- Yearly need: 10,000.
- Job: rear half of the link between a robot's hip roll and hip pitch joints, left leg.
- Datum: pitch axis, leg's midplane, and the seam plane through both axes. The roll axis lies 57 mm above.
- Roll horn: disc 20 mm across, flats 17 apart, 19.4 to 22.4 behind the seam; four M2 threads on a 14 mm circle.
- Pitch horn: same disc, 19.4 to 22.4 from the midplane toward the other leg. An equal idler lies opposite. The seam halves both.
- Thigh: 36.4 mm wide, its upper end within 21 of the pitch axis; leads enter it from behind.
- Covered hip drive: its lower end within 17.5 of the roll axis, 36.5 deep.
- Front half: threaded posts at ±13 across, 31.6 up, ending 16 in front of the seam.
- Two flat leads, each 3.9 x 1.3 mm, run down the back.
- Stall: 3.4 N m in roll, 1.86 in pitch.

Roll stall is the hard case: 3.4 / (4 x 0.007) = 121 N per horn screw, or 30 MPa on 2 mm of plastic. I use PC-ABS, and seat the horn in a pocket whose flats share the torque.

The link is two forks at right angles. The lower gap is 38.8 mm wide and ends 24.5 mm above the pitch axis, 3.5 mm clear of the thigh. The leads don't use that clearance: they loop behind the link into the thigh's rear. The upper one ends 18.6 mm below the roll axis. Between them remains a box about 14 mm high, which holds the closing screws.

Pitch horn and idler lie in half pockets that the two mouldings shut round them. Two of the horn's screws enter this half from the inner side, so the mould needs side cores there.

Hollow posts reach 17 mm in front of the seam and take the screws from behind. A barbed hook on the back pinches the two leads, and a window under it lets the mould form it.

CAD program (build123d, mm):

```python
"""Left hip link back. x runs along the pitch axis, y up the link, and z forward from the seam."""

import math
from functools import cache
from build123d import *

SIDES = {"left": 1, "right": -1}
HIP_LINK = 57
ANKLE_LINK = 47
WALL = 2
RIB = 1.2
DRAFT, CORE_DRAFT = 2, 0.75  # outer faces; ribs, bosses and seats
LEAD_IN = 0.4
BOSS_D, PILOT_D, PILOT_DEPTH = 4.4, 1.7, 8.5  # for 2.2 tapping screws
WELL_BOSS_D, WELL_D, CLEAR_D = 7, 4.5, 2.4  # sunk heads of M2 and 2.2 screws
SPIGOT, TAPPER_SEAT = 1, 3  # a boss enters its mate so far; the screw's head bears here
CORE_D = 1.3
LEAD_W = 3 * CORE_D
GRIP = CORE_D - 0.2
SERVO_FACE = 16
SERVO_PLAY = 0.2
HORN_D = 20
HORN_FLATS = 17
HORN_T = 3
HORN_PCD = 14
HORN_HOLES = [(x * HORN_PCD / 8 ** 0.5, y * HORN_PCD / 8 ** 0.5) for x in (-1, 1) for y in (-1, 1)]
CASE_HALF = SERVO_FACE + SERVO_PLAY + WALL  # a shell round a servo
CHEEK_IN = CASE_HALF + 1.2  # inner face of every fork
HORN_TOP = CHEEK_IN + HORN_T
HORN_SEAT = HORN_TOP + WALL  # heads of the horn screws
STUB_COLLAR_D = 7.5  # DIN 967 screw that keeps an idler on its stub
HIP_FRONT = [(0, HIP_LINK, 16), (-27, 40, -7), (-24, 24, 5.5), (-24, -30, 5.5), (24, -30, 5.5), (24, 24, 5.5), (27, 40, -7)]
ANKLE_FRONT = [(0, ANKLE_LINK, 14), (-20, 23, 9), (-23, -30, 6), (23, -30, 6), (20, 23, 9)]
LINKS = {  # front outline, side view, axis to axis, throat of the pitch fork, throat of the roll fork
    "hip": (HIP_FRONT, [(80, 26.5, 0), (29, 26.5, 10), (0, 19, 0)], HIP_LINK, 24.5, 18.5),
    "ankle": (ANKLE_FRONT, [(80, 26.5, 0), (31, 26.5, 10), (0, 19, 0)], ANKLE_LINK, 17.5, 15.5),
}
LINK_EDGE, LINK_SCREW_X, LINK_HALF = 3, 13, 30
LINK_JOINS = {"hip": 17, "ankle": 15}  # the bosses meet so far in front of the seam
CLIPS = {"hip": (32.5, 26.5, 2), "ankle": (24.5, 25.1, 1)}  # the clip on a link's back (y, z, leads)
CLIP_W, CLIP_T, CLIP_BARB = 4, 1.4, 0.5


def belt(circles, inset=0.0, z=0.0):
    """The face inside a belt drawn round circles (x, y, radius), moved in by inset."""
    rims = [(Vector(x, y, z), r - inset) for x, y, r in circles]
    normals = []
    for (a, ra), (b, rb) in zip(rims, rims[1:] + rims[:1]):
        turn = math.atan2((b - a).Y, (b - a).X) - math.acos((ra - rb) / (b - a).length)
        normals.append(Vector(math.cos(turn), math.sin(turn)))
    edges = []
    for k, (centre, r) in enumerate(rims):
        before, after, (next_centre, next_r) = normals[k - 1], normals[k], rims[(k + 1) % len(rims)]
        edges.append(Edge.make_tangent_arc(centre + before * r, Vector(-before.Y, before.X), centre + after * r))
        edges.append(Edge.make_line(centre + after * r, next_centre + after * next_r))
    return Face(Wire(edges))


def oblong(x0, x1, y0, y1, r):
    """The outline of a rectangle with round corners."""
    return [(x1 - r, y1 - r, r), (x0 + r, y1 - r, r), (x0 + r, y0 + r, r), (x1 - r, y0 + r, r)]


def centred(w, h, r, x=0, y=0):
    return oblong(x - w / 2, x + w / 2, y - h / 2, y + h / 2, r)


def pad(outline, z0, z1, inset=0.0, draft=DRAFT, edge=0.0):
    """An outline at z0, drawn up to z1 with draft, its top edge rounded."""
    with BuildPart() as block:
        extrude(belt(outline, inset, z0), z1 - z0, dir=(0, 0, 1), taper=draft)
        if edge:
            fillet(block.faces().sort_by(Axis.Z)[-1].edges(), edge)
    return block.solid()


def hanging(outline, z0, z1, inset=0.0, draft=CORE_DRAFT, edge=0.0):
    """A pad that has its outline at z0 and grows toward z1: a rib under a wall, or a recess sunk from above."""
    return pad(outline, -z1, -z0, inset - (z1 - z0) * math.tan(math.radians(draft)), draft, edge).mirror(Plane.XY)


def roof(side, inset=0.0, nose=False):
    """All that lies under a side view given as (y, height, blend); with nose, its lower end is round about the origin."""
    points = [(y, h - inset) for y, h, _ in side]
    with BuildPart() as under:
        with BuildSketch(Plane.YZ) as view:
            with BuildLine():
                if nose:
                    (y, h), r = points[-2], points[-1][1]
                    turn, stop = math.atan2(h, y) + math.acos(r / math.hypot(y, h)), math.radians(180 - DRAFT)
                    points[-1] = (r * math.cos(turn), r * math.sin(turn))
                    end = (r * math.cos(stop), r * math.sin(stop))
                    RadiusArc(points[-1], end, -r)
                    Polyline(end, (r / math.cos(stop), 0), (points[0][0], 0), *points)
                else:
                    Polyline((points[-1][0], 0), (points[0][0], 0), *points, close=True)
            make_face()
            for corner, (_, _, blend) in zip(points, side):
                if blend:
                    fillet(view.vertices().sort_by_distance(corner)[0], blend)
        extrude(amount=100, both=True)
    return under.solid()


def crowned(outline, side, edge, inset=0.0, draft=DRAFT, nose=False):
    """A half body from its front outline and its side view, rounded where the two meet."""
    with BuildPart() as half:
        add(pad(outline, 0, max(h for _, h, _ in side) + 1, inset, draft))
        add(roof(side, inset, nose), mode=Mode.INTERSECT)
        crown = [f for f in half.faces() if abs(f.normal_at().X) < 1e-6 and f.center().Z > 0.1 and (f.normal_at().Z > 0.1 or f.center().Z < 1)]
        rim = [e for f in crown for e in f.edges() if e.center().Z > 0.01 and sum(e in g.edges() for g in crown) == 1]
        fillet(rim, edge - inset)
    return half.solid()


def turned(profile, at=(0, 0)):
    """A solid of revolution about z from (radius, z) points."""
    with BuildPart() as body:
        with BuildSketch(Plane.XZ.shift_origin((at[0], 0, 0)).offset(-at[1])):
            with BuildLine():
                Polyline(*profile, close=True)
            make_face()
        revolve(axis=Axis((*at, 0), (0, 0, 1)))
    return body.solid()


def arch(radius, x0, x1):
    """The upper half of a cylinder along x."""
    return Solid.make_cylinder(radius, x1 - x0, Plane((x0, 0, 0), (0, 1, 0), (1, 0, 0)), 180)


PIN_TAPER = math.tan(math.radians(CORE_DRAFT))


def boss(at, d, z0, z1=70):
    """A round boss that is d across at its free end z0."""
    return turned([(0, z0), (d / 2, z0), (d / 2 + abs(z1 - z0) * PIN_TAPER, z1), (0, z1)], at)


def pilot(at, z0, way=1, depth=PILOT_DEPTH, d=PILOT_D):
    """A blind hole with a lead-in, from the face z0 upward or downward."""
    taper = depth * PIN_TAPER / 2
    return turned([(0, z0 - way * 0.2), (d / 2 + 0.25, z0 - way * 0.2), (d / 2 + 0.25, z0), (d / 2 + taper, z0 + way * LEAD_IN),
                   (d / 2 - taper, z0 + way * depth), (0, z0 + way * depth)], at)


def well(at, z0, seat, top=70, d=WELL_D, clear=CLEAR_D):
    """A screw's clearance hole from z0 to its seat, and the well of its head."""
    return turned([(0, z0 - 0.1), (clear / 2, z0 - 0.1), (clear / 2, seat), (d / 2, seat), (d / 2 + (top - seat) * PIN_TAPER, top), (0, top)], at)


def screw_joint(points, head_side, beyond=0, top=70, depth=PILOT_DEPTH):
    """Bosses, their ends and holes where a tapping screw joins two halves: the boss that takes its thread enters a socket in the boss under its head.
    That one is hollow and reaches so far beyond the seam, so that the other is short and cored down to its wall."""
    if head_side:
        z = -beyond
        sockets = [turned([(0, z - 1), (BOSS_D / 2 + 0.3, z - 1), (BOSS_D / 2 + 0.1, z + SPIGOT), (0, z + SPIGOT)], at) for at in points]
        ends = [boss(at, WELL_BOSS_D - 0.1, z, 0) for at in points if beyond]
        return [boss(at, WELL_BOSS_D, z, top) for at in points], ends, sockets + [well(at, z, z + TAPPER_SEAT) for at in points]
    foot = beyond - SPIGOT
    ends = [turned([(0, foot), (BOSS_D / 2 - 0.2, foot), (BOSS_D / 2 - 0.05, beyond), (0, beyond)], at) for at in points]
    return [boss(at, BOSS_D, beyond, top) for at in points], ends, [pilot(at, foot, 1, depth) for at in points]


def boss_rooms(points, beyond):
    """The room that the other half's hollow bosses take beyond the seam."""
    return [boss(at, WELL_BOSS_D + 0.3, beyond, -1) for at in points]


def core_pin(start, way, d, depth, beyond=0):
    """A tapered pin that is d across in the middle of its hole, and reaches so far beyond the hole's mouth."""
    tip, length = d / 2 - depth / 2 * PIN_TAPER, depth + beyond
    return Solid.make_cone(tip, tip + length * PIN_TAPER, length, Plane(Vector(start) + Vector(way) * depth, z_dir=-Vector(way)))


def cored(shell, holes):
    """A moulding with the holes across its pull (start, direction, diameter, depth), which the pins of a side core form."""
    with BuildPart() as piece:
        add(shell)
        add([core_pin(*hole) for hole in holes], mode=Mode.SUBTRACT)
    return piece.part


def rib(x0, x1, y0, y1, z0=0, z1=40):
    return hanging(oblong(x0, x1, y0, y1, 0.4), z0, z1, draft=0.6)


def window(outline, top=CHEEK_IN, parting=0):
    """An opening that runs out through the parting plane."""
    return pad(outline, parting - 2, top, draft=CORE_DRAFT)


def horn_shape(z0, z1, grow=0.0, draft=0.0):
    """The outline of horn and idler: a disc with two flats."""
    with BuildPart() as shape:
        with BuildSketch(Plane.XY.offset(z0)):
            Circle(HORN_D / 2 + grow)
            Rectangle(2 * HORN_D, HORN_FLATS + 2 * grow, mode=Mode.INTERSECT)
        extrude(amount=z1 - z0, taper=draft)
    return shape.solid()


def cheek_seat(top, driven, at=Location()):
    """Boss and holes by which a fork's cheek, top high, takes a horn with four screws, or an idler in a thin ring, on four ribs."""
    ring = horn_shape(-36, -CHEEK_IN, 1.9 if driven else 1.5, CORE_DRAFT).mirror(Plane.XY)
    pocket, lead_in = horn_shape(CHEEK_IN - 1, HORN_TOP if driven else top - WALL, 0.1, CORE_DRAFT), horn_shape(CHEEK_IN - 0.3, CHEEK_IN + 0.4, 0.7, 45)
    if driven:
        holes = [pocket] + [pad(centred(w, h, 1), HORN_TOP - 1, top - WALL, draft=CORE_DRAFT) for w, h in ((HORN_D - 1.5, 3), (3, HORN_FLATS - 1))]
        holes += [boss((0, 0), 6.6, top - WALL, HORN_TOP - 1)] + [well(hole, HORN_TOP, HORN_SEAT) for hole in HORN_HOLES]
    else:
        holes = [pocket - [turn * rib(HORN_PCD / 2 - 0.5, HORN_D, -0.5, 0.5, HORN_TOP) for turn in PolarLocations(0, 4)]]
    return at * ring, [at * hole for hole in (lead_in, *holes)]


def horn_slot(x0, x1):
    """Half the pocket of a horn or idler that lies along x and is shut in between two halves."""
    return window(oblong(x0, x1, -HORN_FLATS / 2 - 0.1, HORN_FLATS / 2 + 0.1, 0.3), HORN_D) & Solid.make_cylinder(HORN_D / 2 + 0.1, x1 - x0 + 2,
            Plane.YZ.offset(x0 - 1))


@cache
def link_skin(kind, inset=0.0):
    return crowned(*LINKS[kind][:2], LINK_EDGE, inset, 1, nose=True)


def link_screws(kind):
    """They stand midway between the walls of the two throats."""
    _, _, length, throat, roll_throat = LINKS[kind]
    return [(s * LINK_SCREW_X, (throat + length - roll_throat) / 2 + 0.1) for s in (-1, 1)]


def lead_clip(y, z, leads):
    """A barbed hook that pinches leads flat on the wall at the height z, and the window through which the mould forms it."""
    half = leads * LEAD_W / 2 + 0.5
    x0, x1, y0, y1, under = -half - CLIP_T, half + CLIP_T, y - CLIP_W / 2, y + CLIP_W / 2, z + GRIP - 0.2
    with BuildPart() as hook:
        add(pad(oblong(x0, x1, y0, y1, 0.5), z - 1.5, under + CLIP_T))
        add(pad(oblong(-half, half, y0 - 2, y1 + 2, 0.5), z - 4, under), mode=Mode.SUBTRACT)
        add(pad(oblong(0, x1 + 2, y0 - 2, y1 + 2, 0.5), z - 4, under - CLIP_BARB), mode=Mode.SUBTRACT)
    return hook.solid(), pad(oblong(-half, x1 + 2, y0 - 1.5, y1 + 1.5, 0.5), z - 4, z + 1.5)


@cache
def link_half(kind, driven):
    """Front or driven back of a hip or ankle link, alike for both legs: one cheek of the roll fork, and half of each hollow cheek of the pitch fork."""
    _, side, length, throat, roll_throat = LINKS[kind]
    gap = oblong(-CHEEK_IN, CHEEK_IN, -50, throat, 3)
    seat, seat_holes = cheek_seat(side[0][1], driven, Pos(0, length))
    if kind == "ankle" and not driven:  # the idler's ring is left out where it would run into the wall
        seat -= [pad(oblong(*sorted((s * 4, s * HORN_D)), length + 0.9, length + HORN_D, 1), 0, 40, draft=0.6) for s in (-1, 1)]
    bosses, spigots, holes = screw_joint(link_screws(kind), driven, LINK_JOINS[kind])
    tie = (BOSS_D if driven else RIB - 0.2) / 2
    bosses += [rib(x - tie, x + tie, throat + 1, length - roll_throat - 0.5) for x, _ in link_screws(kind)]
    backing = rib(0.05 - HORN_SEAT, HORN_SEAT - 0.05, -HORN_FLATS / 2 - RIB, HORN_FLATS / 2 + RIB)
    # The walls behind horn and idler stand free of the throat's walls, on three ribs
    backing -= [pad(oblong(-HORN_TOP - 0.15, HORN_TOP + 0.15, *sorted((s * 0.5, s * (HORN_FLATS / 2 + 0.1))), 0.3), -2, 30, draft=CORE_DRAFT) for s in (-1, 1)]
    web = rib(-40, 40, length - roll_throat - WALL + 0.4, length - roll_throat)
    hook, opening = lead_clip(*CLIPS[kind])
    with BuildPart() as link:
        add(link_skin(kind))
        add(link_skin(kind, WALL) - [hanging(gap, 0, 40, -RIB - 0.1), backing, web, seat, *bosses], mode=Mode.SUBTRACT)
        add([hanging(gap, 0, 40), window(oblong(-40, 40, length - roll_throat - 0.1, 100, 2))], mode=Mode.SUBTRACT)
        add([horn_slot(-HORN_TOP - 0.15, HORN_TOP + 0.15), arch(STUB_COLLAR_D / 2 + 0.3, -HORN_SEAT - 0.5, HORN_SEAT + 0.5)], mode=Mode.SUBTRACT)
        if driven:
            add(opening, mode=Mode.SUBTRACT)
            add(hook)
        else:
            add(boss_rooms(link_screws(kind), LINK_JOINS[kind]), mode=Mode.SUBTRACT)
        for spigot in spigots:
            add(spigot)
        add(holes + seat_holes, mode=Mode.SUBTRACT)
    return mirror(link.part, Plane.XY) if driven else link.part


def link_holes(side, kind, driven):
    """Two of the pitch horn's four screws pass each half, in the cheek that faces the other leg."""
    way = SIDES[side] * (1 if kind == "ankle" else -1)
    steps = (LINK_HALF, WELL_D, 4.8), (HORN_SEAT + 0.1, CLEAR_D, 3.5)
    return [((way * x, y, z), (-way, 0, 0), d, depth) for x, d, depth in steps for y, z in HORN_HOLES if (z < 0) == driven]


side = "left"
kind = "hip"
driven = True

result = cored(link_half(kind, driven), link_holes(side, kind, driven))
```
